When a vehicle isn't charging, its charging plug is parked on an open shelf at the nose. We need a holder that keeps it there over floor joints and lets a hand pull it out upward without tools.

The plug lies level. Its neck is 17 mm in diameter and 37.5 mm long, between a 20 mm collar and a 40 mm body; it weighs about 60 g. Taking the shelf's top as zero, the neck's axis should be at 21 mm, so that the body clears the shelf. The shelf is 3 mm steel, can be drilled, and is open from below before it is fitted. The ceiling is at 81 mm.

The plug is taken out and put back daily, in a dry hall. Build rate: 300 vehicles a year, one holder each.

Snapping over the neck needs a springy, tough material, so the clip is PA12. At 300 a year I print it from powder and avoid a mould. It is built lying on its side: each layer then holds the whole U-shaped profile, and spreading the arms doesn't pull layers apart.

The seat is a 17 mm bore at 21 mm height. The mouth above it is 16 mm wide, so the neck must push each arm out 0.5 mm to pass. A flare at the top leads it in. The arms are 2.2 mm thick beside the neck and thicken into a 38 mm wide foot.

The clip is 24 mm long and fits between collar and body with room to spare. Two thread-forming screws come up through the shelf into 2.3 mm holes, 22 mm apart.

The model, in CadQuery:

```python
"""Plug clip."""

import cadquery as cq

SIDES = (-1, 1)
SHELF_Z = 57
PLUG_Z = 78
PLUG_NECK = 17
CLIP_W = 24
CLIP_SCREWS = [(CLIP_W / 2, s * 11) for s in SIDES]

rise, mouth = PLUG_Z - SHELF_Z, PLUG_NECK / 2 - 0.5
half = [(19, 0), (19, 4), (14.5, 12), (10.7, 13.5), (10.7, rise + 7.5), (mouth + 1.4, rise + 7.5),
        (mouth, rise + 4.5), (mouth, rise)]
rounded = [(19, 4, 1.5), (14.5, 12, 2), (10.7, 13.5, 2), (10.7, rise + 7.5, 0.6)]

clip = (
    cq.Workplane("YZ")
    .polyline(half + [(-y, z) for y, z in reversed(half)])
    .close()
    .extrude(CLIP_W)
)
for y, z, radius in rounded:
    for s in SIDES:
        corner = cq.selectors.NearestToPointSelector((CLIP_W / 2, s * y, z))
        clip = clip.edges("|X").edges(corner).fillet(radius)

neck = cq.Workplane("YZ").center(0, rise).circle(PLUG_NECK / 2).extrude(CLIP_W)
screws = cq.Workplane("XY").pushPoints(CLIP_SCREWS).circle(2.3 / 2).extrude(8)

result = clip.cut(neck).cut(screws)
```
